A robot's elbow has a level bore, 147 mm in diameter, that breaks out through the underside of its casting 60.5 mm below the bore's axis. This leaves an opening about 84 mm wide. Dust and splashes must stay out, but four 5 mm cables have to come up through it.

Lengths are from the inner face of the rear cover, which closes one end. A fixed plate closes the other at 26 mm. The cables arrive as a 12 mm bundle, crossing 12 mm from the cover, 22 mm to one side of the axis and 54 mm below it. There they lean 40° from upright, outward as they rise. A collar of 68 mm diameter sits on the axis.

Nothing moves here, though the cables tremble as the arm works, and grease may reach the part. Their plugs are fitted after threading. Please plan for 1,500 a year.

What's needed is a soft plug that fills the bottom of the bore and grips the cables without cutting them. NBR does both and stands grease.

The plug is a slab 10 mm thick, from 49 to 59 mm below the axis, so it lies just inside the opening and well clear of the collar. It is 26 mm long and fills the space between cover and plate. Its ends follow the 147 mm bore and are cut off at 98 mm overall width. Since the slab is wider than the opening, it can't fall through. It is bedded in silicone, which also fills the gaps between the four round cables.

The 12 mm hole leans 40° with the bundle, so the jackets aren't kinked over an edge. It keeps at least 6 mm of rubber toward either end face.

The slab is moulded, with the parting at its upper face. The slanted hole is cored from both mould halves, which meet in its middle.

The model, in build123d:

```python
"""Head grommet. Closes the underside of the elbow head's rear bore round the wrist motors' cables.

The bore's axis runs along x, at y = 0 and z = 200. The rear cover's inner face is at x = 76, and z points up."""

import math
from build123d import *

ELBOW_OFFSET = 200
HEAD_REAR = 76
HEAD_FRONT = 177
J4_PLATE_X = 106
HEAD_BORE, GROMMET_Z, GROMMET_AT, WRIST_BUNDLE = 147, (141, 151), (88, 22), 12
Z = Vector(0, 0, 1)
GROMMET_HOLE = Pos(*GROMMET_AT, sum(GROMMET_Z) / 2) * Rot(-40, 0, 0)  # the middle of the slanted hole; it leans outward as it rises, as the cables do
UP = (Align.CENTER, Align.CENTER, Align.MIN)
CUT, KEEP = Mode.SUBTRACT, Mode.INTERSECT


def at_x(x):
    """Sketch plane (y, z), facing +x."""
    return Plane.YZ.offset(x)


def at_z(z):
    return Plane.XY.offset(z)


def outline(corners, plane=Plane.XY):
    """A sketch of lines through corners (u, v, radius), with an arc in each corner that has a radius."""
    points, arcs, ends = [Vector(c[:2]) for c in corners], [], []
    for before, here, after, (_, _, radius) in zip(points[-1:] + points, points, points[1:] + points[:1], corners):
        a, b = (before - here).normalized(), (after - here).normalized()
        half = math.radians(a.get_angle(b)) / 2
        ends.append([here + way * (radius / math.tan(half)) for way in (a, b)])
        if radius:
            arcs.append(Edge.make_three_point_arc(ends[-1][0], here + (a + b).normalized() * (radius / math.sin(half) - radius), ends[-1][1]))
    lines = [Edge.make_line(p[1], q[0]) for p, q in zip(ends, ends[1:] + ends[:1])]
    return plane * Face(Wire.combine(lines + arcs)[0])


def oblong(u0, v0, u1, v1, radius=0):
    return [(u0, v0, radius), (u1, v0, radius), (u1, v1, radius), (u0, v1, radius)]


def prism(corners, plane, depth, draft=0, mode=Mode.ADD):
    """An outline extruded from a plane, narrowing by the draft."""
    face = outline(corners)
    if draft:
        face = face if face.normal_at().Z > 0 else face.mirror(Plane.XY)
        solid = Solid.extrude_taper(face, Z * abs(depth), draft)
        solid = solid if solid.center().Z * depth > 0 else solid.mirror(Plane.XY)
    else:
        solid = Solid.extrude(face, Z * depth)
    add(plane * solid, mode=mode)


def rod(d, plane, depth, centre=(0, 0), draft=0, mode=Mode.ADD):
    """A round boss or bore from a plane."""
    with Locations(plane.location * Pos(*centre) * Rot(180 * (depth < 0), 0, 0)):
        if draft:
            return Cone(d / 2, d / 2 - abs(depth) * math.tan(math.radians(draft)), abs(depth), align=UP, mode=mode)
        return Cylinder(d / 2, abs(depth), align=UP, mode=mode)


with BuildPart() as grommet:
    rod(HEAD_BORE, at_x(HEAD_REAR), J4_PLATE_X - 4 - HEAD_REAR, (0, ELBOW_OFFSET))
    prism(oblong(0, -49, HEAD_FRONT, 49), at_z(GROMMET_Z[0]), GROMMET_Z[1] - GROMMET_Z[0], mode=KEEP)
    with Locations(GROMMET_HOLE):
        Cylinder(WRIST_BUNDLE / 2, 30, mode=CUT)

result = grommet.part
```
